A small motor drives the gearbox of a floor robot through this first gear, at 7,500 rpm and 0.9 mNm, or 4 mNm when stalled. Take the motor's mounting face as datum and measure along its knurled 2 mm shaft, which ends at 9.5 mm. The motor's nose, 6 mm across, reaches to 1.6 mm. It sits in a 6.1 mm hole of the gearbox cover, whose underside lies at 2 mm. The mating wheel is acetal: 43 teeth, module 0.5, pressure angle 20°, profile shift −0.35, with its face from 3.1 to 5.6 mm, on an axis 13.5 mm away. Below the shaft there is free room to 17 mm. The gear goes on after the motor is in the cover, and runs in grease. The yearly number is 200,000.

A centre distance of 13.5 mm at module 0.5 leaves 11 teeth. So few would be undercut, so the profile is shifted by +0.35, which also matches the wheel. The teeth are thinned by 0.05 mm for backlash. At stall they carry 4 / 2.75 = 1.5 N.

PA6 runs against the acetal wheel, as unlike plastics wear each other less. At this volume it is injection moulded, with all teeth in one mould half so that they run true.

The bore is 1.98 mm and 7.7 mm deep, and its 1 mm floor stops on the shaft's end. That sets the height when the gear is pressed on, and gives a long grip to the shaft's knurl, which carries the torque. Under the tooth roots 1.3 mm of wall remain.

The teeth measure 6.85 mm over their tips, too wide for the cover's hole. They end 0.8 mm below the cover, and a 4.8 mm collar carries on into the hole, 0.2 mm short of the motor's nose.

CAD program (build123d, mm):

```python
"""Motor pinion. Its origin is the closed end, 10.5 mm from the motor's mounting face; z runs towards the motor."""

import math
from build123d import *

def polar(r, angle, about=(0, 0)):
    return about[0] + r * math.cos(math.radians(angle)), about[1] + r * math.sin(math.radians(angle))


wall = 2
wall_draft, rib_draft = 1, 0.6
lead_in, play = 0.3, 0.2
shaft_d = 2
light_press_fit = 0.02
module = 0.5
pinion_teeth = 11
shift = 0.35
backlash = 0.1
pressure_angle = 20
hub_d = 4.4
hub_floor = 1
box_top_z = 41
box_lid_z = box_top_z + wall
motor_shaft_l = 9.5


def outline(points, plane=Plane.XY):
    """A polygon; a point's third number rounds that corner."""
    with BuildSketch(plane) as s:
        with BuildLine():
            Polyline(*[p[:2] for p in points], close=True)
        make_face()
        for p in points:
            if len(p) > 2:
                fillet(s.vertices().sort_by_distance((p[0], p[1], 0))[0], p[2])
    return s.sketch


def pull(sketch, z0, z1, lean=wall_draft, mode=Mode.ADD, places=((0, 0),)):
    """Extrudes a plan from z0 up or down to z1; it narrows by the draft on its way."""
    way = (0, 0, math.copysign(1, z1 - z0))
    with BuildPart() as prism:
        extrude(sketch.moved(Pos(0, 0, z0)), abs(z1 - z0), dir=way)
        if lean:
            draft(prism.faces().filter_by(lambda f: abs(f.normal_at().Z) < 0.5), Plane((0, 0, z0), z_dir=way), lean)
    with Locations(*places):
        add(prism.part, mode=mode)


def turned(points, places=((0, 0),), mode=Mode.ADD):
    """Revolves a section of (r, z) points about z at each place."""
    with BuildPart() as ring:
        revolve(outline(points, Plane.XZ), Axis.Z)
    with Locations(*places):
        add(ring.part, mode=mode)


def slope(rise, lean=wall_draft):
    return abs(rise) * math.tan(math.radians(lean))


def post(d, z0, z1, places=((0, 0),), lean=rib_draft):
    turned([(0, z0), (d / 2, z0), (d / 2 - slope(z1 - z0, lean), z1), (0, z1)], places)


def bore(d, mouth_z, end_z, places=((0, 0),), lean=0, lead=lead_in):
    """A cored hole with a lead-in at its mouth."""
    mouth = [(d / 2 + lead, mouth_z), (d / 2, mouth_z + math.copysign(lead, end_z - mouth_z))] if lead else [(d / 2, mouth_z)]
    turned([(0, mouth_z), *mouth, (d / 2 - slope(end_z - mouth_z, lean), end_z), (0, end_z)], places, Mode.SUBTRACT)


def half_tooth(r, size, teeth, moved=0):
    """Half the angle that an involute tooth fills at radius r."""
    a = math.radians(pressure_angle)
    base = size * teeth / 2 * math.cos(a)
    b = math.acos(base / max(r, base))
    return math.degrees((math.pi / 2 + 2 * moved * math.tan(a) - backlash / 2 / size) / teeth + math.tan(a) - a - math.tan(b) + b)


def gear_plan(teeth):
    moved = shift if teeth == pinion_teeth else -shift
    pitch = module * teeth / 2
    root, tip = pitch - module * (1.25 - moved), pitch + module * (1 + moved)
    start = max(root, pitch * math.cos(math.radians(pressure_angle)))
    radii = (start, (start + tip) / 2, tip)
    flank = lambda side, rs: [polar(r, side * half_tooth(r, module, teeth, moved)) for r in rs]
    down = [start, root] if start > root else [root]
    with BuildLine() as tooth:
        ThreePointArc(*flank(-1, radii))
        Line(*flank(-1, [tip]), *flank(1, [tip]))
        ThreePointArc(*flank(1, radii[::-1]))
        Polyline(*flank(1, down), *[polar(r, 360 / teeth - half_tooth(r, module, teeth, moved)) for r in down[::-1]])
    with BuildSketch() as s:
        add(Face(Wire([e.rotate(Axis.Z, 360 * k / teeth) for k in range(teeth) for e in tooth.edges()])))
    return s.sketch


pinion_z = box_lid_z - motor_shaft_l - hub_floor
pinion_l = box_top_z + play - pinion_z

with BuildPart() as part:
    pull(gear_plan(pinion_teeth), 0, pinion_l - 1, 0)
    post(hub_d + 0.4, pinion_l - 1, pinion_l)
    bore(shaft_d - light_press_fit, pinion_l, hub_floor)  # it bottoms on the shaft's end

result = part.part
```
